This is the thumb piece that draws back a ladder's lock pin and shows whether it is home. Distances are from the rung's end, with the pin at rest.

The pin is 8 mm thick and lies inside the rung, 20 mm behind its front face and parallel to it. It has two 4 mm through holes at 18 and 25 mm, pointing at the face. The rung's front wall has a slot 4.4 mm wide, with round ends, from 10.6 to 30.7 mm. From rest the pin moves 4.2 mm toward the rung's end to lock and 2.5 mm away from it to release, and the slot should end the travel.

Keep it within the rung's 26 mm height and clear of its end, and don't stand out more than 10 mm. Thumbs, sometimes gloved, may push with 45 N. There is room for 7 mm behind the pin's axis. It must go on from outside, after the pin is in. Rain and dirt are normal; 1,080,000 a year.

Fitted from outside through a slot, it has to snap on, so it is one moulding in PA6-GF30.

The thumb pad is 32 x 15 mm and stands 7 mm high. A ribbed ramp 15 mm long leads to a steep face, so a hard push bears on a wall instead of relying on friction. Beyond the ramp the pad is cored from behind, which avoids a thick lump of plastic.

A stem 4 mm thick and 13 mm long passes the slot. With the slot 20.1 mm long, it allows the 6.7 mm stroke and about 0.1 mm spare at each end, where its chamfered corners meet the slot's round ends.

Two 3.8 mm pegs cross the pin. One is solid and drives it. The other is split by a 1.5 mm slit, and its barbs snap out 0.4 mm beyond the hole's edge behind the pin. The pad is drawn 0.2 mm off the rung's face, and the barbs 0.2 mm behind the pin, so the snap doesn't clamp the pad to the paint. Nothing holds that gap open, though: a thumb that presses inward closes it, and the pad then rubs on the paint.

CAD program (OpenSCAD, mm):

```openscad
// Slider. x from the rung's end, z outward from the pad's back, which is 0.2 in front of the rung's face.

$fn = 96;
eps = 0.01;

DRAFT = 0.6;
RUNG_D = 40;
PIN_D = 8;
PEG_X = [18, 25];
PEG_D = 4;
PEG_PLAY = 0.1;
PEG_OUT = 6;
PEG_SLIT = 1.5;
PEG_BARB = 0.4;
PEG_BARB_W = 1.6;
STEM_W = 4;
STEM_X = [15, 28];
SLIDER_X = 9;
SLIDER_L = 32;
SLIDER_W = 15;
SLIDER_H = 7;
SLIDER_WALL = 2;
SLIDER_PLAY = 0.2;
// a steep face for the thumb rises from the ramp's end
RAMP_L = 15;
RAMP_LOW = 2.5;
RAMP_HIGH = 4;
RAMP_RIBS = 5;

x0 = SLIDER_X;
x1 = SLIDER_X + SLIDER_L;
pin = -RUNG_D / 2 - SLIDER_PLAY;

// A centred rectangle with its corners rounded by r or chamfered by cut.
module outline(length, width, r = 0, cut = 0) {
    l = length - 2 * r;
    w = width - 2 * r;
    offset(r = r)
        hull() {
            square([l, w - 2 * cut], center = true);
            square([l - 2 * cut, w], center = true);
        }
}

// A moulded block that has its sizes at z0 and narrows toward z1, or widens if taper is negative.
module block(x0, x1, width, z0, z1, taper = DRAFT, r = 0, cut = 0) {
    h = abs(z1 - z0);
    translate([(x0 + x1) / 2, 0, z0])
        mirror([0, 0, z1 < z0 ? 1 : 0])
            hull() {
                linear_extrude(eps)
                    outline(x1 - x0, width, r, cut);
                translate([0, 0, h - eps])
                    linear_extrude(eps)
                        offset(delta = -h * tan(taper))
                            outline(x1 - x0, width, r, cut);
            }
}

// Cores out the thumb pad from behind, beyond its ramp.
module slider_hollow() {
    block(SLIDER_X + RAMP_L + 1.5, SLIDER_X + SLIDER_L - SLIDER_WALL - 1.5,
          SLIDER_W - 2 * SLIDER_WALL - 1, -eps, SLIDER_H - SLIDER_WALL, taper = 2);
}

// With the origin on the pin's axis. The split peg snaps behind the pin; the solid one drives it.
module peg(split) {
    r = PEG_D / 2 - PEG_PLAY;
    tip = PEG_D / 2 + PEG_BARB;
    catch = -PIN_D / 2 - SLIDER_PLAY;
    chamfer = 0.3;

    difference() {
        union() {
            // reaches into the stem by eps
            rotate_extrude()
                polygon([
                    [0, -PEG_OUT], [r - chamfer, -PEG_OUT], [r, -PEG_OUT + chamfer],
                    [r, PEG_OUT + eps], [0, PEG_OUT + eps]
                ]);
            if (split)
                rotate([90, 0, 0])
                    linear_extrude(PEG_BARB_W, center = true)
                        polygon([
                            [tip, catch], [tip, catch - 0.4], [r - 0.6, -PEG_OUT],
                            [-(r - 0.6), -PEG_OUT], [-tip, catch - 0.4], [-tip, catch]
                        ]);
        }
        if (split)
            cube([PEG_SLIT, PEG_D, 2 * PEG_OUT + 1], center = true);
    }
}

// The side view, with the ribbed ramp and the thumb's face.
module profile() {
    run = RAMP_L / RAMP_RIBS;
    rise = (RAMP_HIGH - RAMP_LOW) / RAMP_RIBS;
    steps = [
        for (i = [0 : RAMP_RIBS - 1])
            for (d = [[0, 0], [run - 1.6, 0], [run - 1, rise + 0.4], [run - 0.4, rise + 0.4]])
                [x0 + i * run, RAMP_LOW + i * rise] + d
    ];
    rotate([90, 0, 0])
        linear_extrude(2 * SLIDER_W, center = true)
            polygon(concat(steps, [
                [x0 + RAMP_L + 0.5, SLIDER_H],
                [x1 - 2.5, SLIDER_H - 0.5],
                [x1, SLIDER_H - 2.5],
                [x1, pin],
                [x0, pin]
            ]));
}

module slider() {
    intersection() {
        union() {
            difference() {
                block(x0, x1, SLIDER_W, 0, SLIDER_H + 1, taper = 4, r = 2.5);
                slider_hollow();
            }
            block(STEM_X[0], STEM_X[1], STEM_W, SLIDER_H - 1, pin + PEG_OUT, cut = 1.2);
        }
        profile();
    }
    for (x = PEG_X)
        translate([x, 0, pin])
            peg(split = x == PEG_X[0]);
}

slider();
```
